Each arm of a drone ends in a navigation lamp that needs a clear cap. The cap also closes the tube against water.

Measure from the tube's tip, outward. The tube is 40 mm outside and 36 inside, with a 0.5 mm chamfer on its edge. A 2 W LED lamp sits in it and stands out by 7 mm, 36 mm across for the first 2 mm and at most 26 beyond. A motor clamp round the tube ends 9 mm behind the tip. On some arms a box wraps the cap with a 46 mm round opening.

The lamp must be seen from ahead and from the sides. The arm tip is what hits branches and door frames first, and it is hosed down daily. It should be possible to take the cap off to change the lamp. Yearly need: 6,000.

Clear and able to take knocks points to polycarbonate, moulded in one piece.

The cap slides 8 mm over the tube, with a 40.2 mm bore that leaves a thin gap for neutral-curing silicone sealant; the acid-curing kind can craze polycarbonate. This seals. A knife can't reach it, since the motor clamp leaves only 1 mm behind the skirt, so the cap is twisted off with a strap wrench, after any box round it. To allow this, sealant goes only on the 3 mm of tube just inside the skirt's mouth: π × 40 × 3 = 377 mm², which at a shear strength of 1 to 2 MPa parts at about 380 to 750 N, or 8 to 15 N m at the tube's 20 mm radius. A shoulder inside stops on the tube's end. The corner at the shoulder has a 0.6 mm radius, which the tube's chamfer clears.

The skirt is 45 mm across at its mouth, where the bore's draft opens it to 40.4 mm, so its wall is 2.3 mm there and 2.2 mm at the shoulder. It ends 1 mm short of the motor clamp. The cap reaches 13 mm past the tip. Its end wall is 2 mm thick in the middle and 1.6 mm at its thinnest, round the edge of a shallow recess, and clears the lamp by about 3 mm. The outside curves in toward the end, so it slides off a branch and lets light out sideways.

Eight low ribs run over the outside, up to 45.8 mm across, which still passes the box's opening. Everything draws along the axis.

CAD program (OpenSCAD, mm):

```openscad
// Lens. z runs outward along the tube's axis, and the tube's tip lies at z = 44.

$fn = 192;

TUBE_D = 40;
TUBE_END = 44;
LENS_D = 45;
LENS_SPAN = [36, 57];
LENS_RIBS = 8;
RIB_W = 2.2;
RIB_DRAFT = 1;

r = LENS_D / 2;
seat = TUBE_D / 2 + 0.1;
x0 = LENS_SPAN[0];
x1 = LENS_SPAN[1];

function xy(p) = [p[0], p[1]];
function unit(v) = v / norm(v);

// The arc of the given radius that rounds corner p between its neighbours a and b.
function arc(a, p, b, radius, steps = 12) =
    let (u = unit(a - p), v = unit(b - p),
         half = acos(u * v) / 2,
         m = unit(u + v),
         c = p + m * radius / sin(half),
         mid = atan2(-m[1], -m[0]),
         sweep = sign(cross(u, v)) * (90 - half))
    [for (i = [0 : steps])
        let (t = mid + sweep * (1 - 2 * i / steps))
        c + radius * [cos(t), sin(t)]];

// A polygon; a point's third number rounds that corner.
module outline(points) {
    n = len(points);
    polygon([for (i = [0 : n - 1])
        let (p = points[i])
        each len(p) > 2
            ? arc(xy(points[(i + n - 1) % n]), xy(p), xy(points[(i + 1) % n]), p[2])
            : [p]]);
}

// A solid of revolution about z from points (radius, z).
module turned(profile) {
    rotate_extrude() outline(profile);
}

module rib() {
    height = x1 - x0;
    intersection() {
        turned([[r - 1, x0], [r + 0.4, x0], [r + 0.2, TUBE_END + 2.5],
                [r - 1.2, x1 - 4.6], [r - 6, x1 - 0.2], [r - 7.5, x1 - 0.4],
                [r - 2.8, x1 - 5.4], [r - 1.2, TUBE_END + 2]]);
        // The rib narrows by the draft on the way out.
        translate([0, 0, x0])
            linear_extrude(height, scale = [1, 1 - 2 * height * tan(RIB_DRAFT) / RIB_W])
                translate([0, -RIB_W / 2]) square([LENS_D, RIB_W]);
    }
}

module lens() {
    turned([[seat + 0.1, x0], [r, x0], [r - 0.3, TUBE_END + 2], [r - 2, x1 - 5],
            [r - 7, x1], [r - 12, x1], [r - 13, x1 - 1], [0, x1 - 1],
            [0, x1 - 3], [r - 8, x1 - 2.4, 2], [r - 4.2, x1 - 6, 2],
            [seat - 1.2, TUBE_END], [seat, TUBE_END, 0.6]]);
    for (i = [0 : LENS_RIBS - 1])
        rotate([0, 0, (i + 0.5) * 360 / LENS_RIBS]) rib();
}

lens();
```
